The main piece of a four-pail robot gripper hangs from two webs by M10 screws at (±78, ±138) mm, measured across and along from its centre, and its weight comes off the robot's payload. Below hang four air cylinders centred at (±84, ±315), each on four M8 screws at (±22, ±62) about its centre, with hoses and switches on their inner sides, and four lid posts on M8 screws at (0, ±157.5) and (0, ±472.5); on top stand two valves over the outer posts, on M4 screws at (±30, ±430), a signal box on M4 at (0, ±58), eight M6 cover posts at (±76, ±215) and (±76, ±565), and an M18 × 1 sensor at (0, −580). Each end carries 1.3 kN in a hard lift, and each jaw squeezes with 3360 N, 138 mm below this piece. 400 a year, indoors, splashed.

Everything bolts to one flat face or the other, so a single plate does the work with no welding. I take 6061-T6, 15.88 mm thick, 270 × 1250 mm. It weighs about 13.5 kg; steel of that thickness would cost another 26 kg of payload. It is routed, drilled and tapped, and needs no coating against splashes.

Between webs and cylinders the lever is 177 mm, so each end bends the plate with 1.3 kN × 0.177 m = 230 N m. Across the web screws, 248 mm of width remain, and the stress is 22 MPa. The jaws' squeeze, 464 N m crosswise, makes about 12 MPa beside the windows.

Two windows, 64 × 170 mm, lie between the cylinders. Hoses and switch leads drop through them to the inner sides. The lid posts' screws are countersunk, because the valves stand on two of them. The cylinders' and webs' holes go right through, and the light fittings have threads in the plate.

The model, in CadQuery:

```python
"""Beam."""

from math import radians, tan
import cadquery as cq

PITCH = {3: 0.5, 4: 0.7, 5: 0.8, 6: 1, 8: 1.25, 10: 1.5, 12: 1.75, 16: 2, 18: 1, 20: 1.5, 24: 3}  # M18 and M20 are fine
CLEAR = {3: 3.2, 4: 4.5, 5: 5.5, 6: 6.6, 8: 9, 10: 11, 12: 13.5, 16: 17.5, 20: 24, 24: 28}
SIDES = (1, -1)  # left, right


def corners(x, y):
    return [(x, y), (-x, y), (-x, -y), (x, -y)]


def sunk(m):
    """Diameter of the countersink for an ISO 10642 screw."""
    return 2.24 * m


def tapped(m, depth):
    """What one blind tapped hole takes away, under z = 0."""
    r = round(m - PITCH[m] + 0.01, 1) / 2
    drill_depth = depth + 2 * PITCH[m]
    return (
        cq.Workplane("XZ")
        .polyline([
            (0, -drill_depth - r / tan(radians(59))),
            (r, -drill_depth),
            (r, -depth),
            (m / 2, -depth),
            (m / 2, 1),
            (0, 1),
        ])
        .close()
        .revolve(360, (0, 0, 0), (0, 1, 0))
        .val()
    )


BEAM = (270, 1250)
PLATE_T = 15.88
WEB_Y = 138
WEB_SCREWS = corners(78, WEB_Y)
HOOD_L = 470
HOOD_Y = BEAM[1] / 2 - HOOD_L / 2
HOOD_POSTS = corners(76, 175)
PAILS = [(0, 315 * k) for k in (-1.5, -0.5, 0.5, 1.5)]
CYLINDER_X = 84
CYLINDER_Y = 315
CYLINDER_SCREWS = corners(22, 62)
VALVE_Y, VALVE_SCREWS, BOX_SCREWS, SENSOR_AT = 470, [(-30, 40), (30, 40)], [(0, -58), (0, 58)], (0, -580)
BEAM_WINDOW = (64, 170)


def both_ends(points, y):
    """A pattern that stands at -y, and again half a turn round."""
    return [(way * u, way * (v - y)) for way in SIDES for u, v in points]


BEAM_CYLINDERS = [(x + u, y + v) for x, y in corners(CYLINDER_X, CYLINDER_Y) for u, v in CYLINDER_SCREWS]

windows = (
    cq.Workplane("XY")
    .pushPoints([(0, way * CYLINDER_Y) for way in SIDES])
    .rect(*BEAM_WINDOW)
    .extrude(PLATE_T)
    .edges("|Z")
    .fillet(16)
)
plate = cq.Workplane("XY").rect(*BEAM).extrude(PLATE_T).edges("|Z").fillet(8).cut(windows)

valve_thread = tapped(4, 10)

result = (
    plate.faces(">Z")
    .workplane(origin=(0, 0, PLATE_T))
    # Web screws
    .pushPoints(WEB_SCREWS)
    .hole(CLEAR[10])
    # Cylinder screws
    .pushPoints(BEAM_CYLINDERS)
    .hole(CLEAR[8])
    # Pad screws
    .pushPoints(PAILS)
    .cskHole(CLEAR[8], sunk(8), 90)
    # Hood posts
    .pushPoints(both_ends(HOOD_POSTS, HOOD_Y))
    .hole(6)
    # Sensor thread
    .pushPoints([SENSOR_AT])
    .hole(18)
    # Valve and box screws
    .pushPoints(both_ends(VALVE_SCREWS, VALVE_Y) + BOX_SCREWS)
    .eachpoint(lambda loc: valve_thread.moved(loc), True, "cut")
)
```
